Three upright posts carry the platen of a benchtop wafer prober, and each needs a foot that holds it square on the cast-iron base. Needle and wafer are tied together through these posts, so the joint must not give.

Datum is the post's axis and the machined seat on the base. The seat is round, at least 64 mm across, with 68 mm free between the walls around it. The post is ground steel, 25.44 mm across over its lowest 50 mm and 25.34 mm above. It rises 192 mm from the seat. A spigot of its own centres it in the base. It is fitted from above.

On the +x side a moving cable loop comes within 25 mm of the axis. On the -x side of the two left posts the cover's wall stands 32.2 mm from the axis.

Load: about 45 N downward, 18 N of it from the probe card holder and the rest an estimated third of the platen's weight. Dry room, 18 to 28 °C. We need 450 a year.

The foot has to grip a plain post and spread it onto a 64 mm seat, so I make it a flange with a socket, turned from 6061 and anodised. A separate foot lets the post be made from bar little thicker than itself.

The bore is 25.4 mm, which gives 0.04 mm of press on the post. It grips over nearly 50 mm, about twice the diameter, and that keeps the post square. A 1 mm lead-in at the top starts the post.

The flange is 62 mm across and 16 mm thick, which leaves 1.2 mm to the cover's wall. Three M5 screws stand on a 25 mm radius, where their 8.5 mm heads clear the 40 mm socket by 0.75 mm. Screws 25 mm long reach 9 mm into the iron.

A full flange would reach 31 mm from the axis and foul the cable loop at 25 mm. I mill a flat at 20.5 mm, which leaves 4.5 mm. It stays outside the socket and 5 mm clear of the nearest screw holes.

The part in CadQuery (millimetres):

```python
"""Post foot."""

import cadquery as cq

CLEAR = {2.5: 2.9, 3: 3.4, 4: 4.5, 5: 5.5, 6: 6.6, 8: 9}
POST_D = 25.4
POST_FOOT, POST_SOCKET = (62, 16), (40, 50)  # diameter and height of flange and socket
POST_FOOT_SCREWS = (25, 60, 360, 3)  # radius, start angle, sweep and count
POST_FOOT_FLAT = 20.5  # the moving cable loop passes it


def turned(profile):
    """Revolves a profile of (diameter, z) about an upright axis."""
    return (
        cq.Workplane("XZ")
        .polyline([(d / 2, z) for d, z in profile])
        .close()
        .revolve(360, (0, 0, 0), (0, 1, 0))
    )


(flange, thick), (socket, top) = POST_FOOT, POST_SOCKET
foot = turned([
    (POST_D, 0), (flange, 0), (flange, thick - 1), (flange - 2, thick),
    (socket, thick), (socket, top - 1), (socket - 2, top),
    (POST_D + 1, top), (POST_D, top - 1),
])
flat = (
    cq.Workplane("XY", origin=(POST_FOOT_FLAT, 0, 0))
    .box(flange, 2 * flange, thick, centered=(False, True, False))
)
screws = (
    cq.Workplane("XY")
    .polarArray(*POST_FOOT_SCREWS)
    .circle(CLEAR[5] / 2)
    .extrude(thick)
)

result = foot.cut(flat).cut(screws)
```
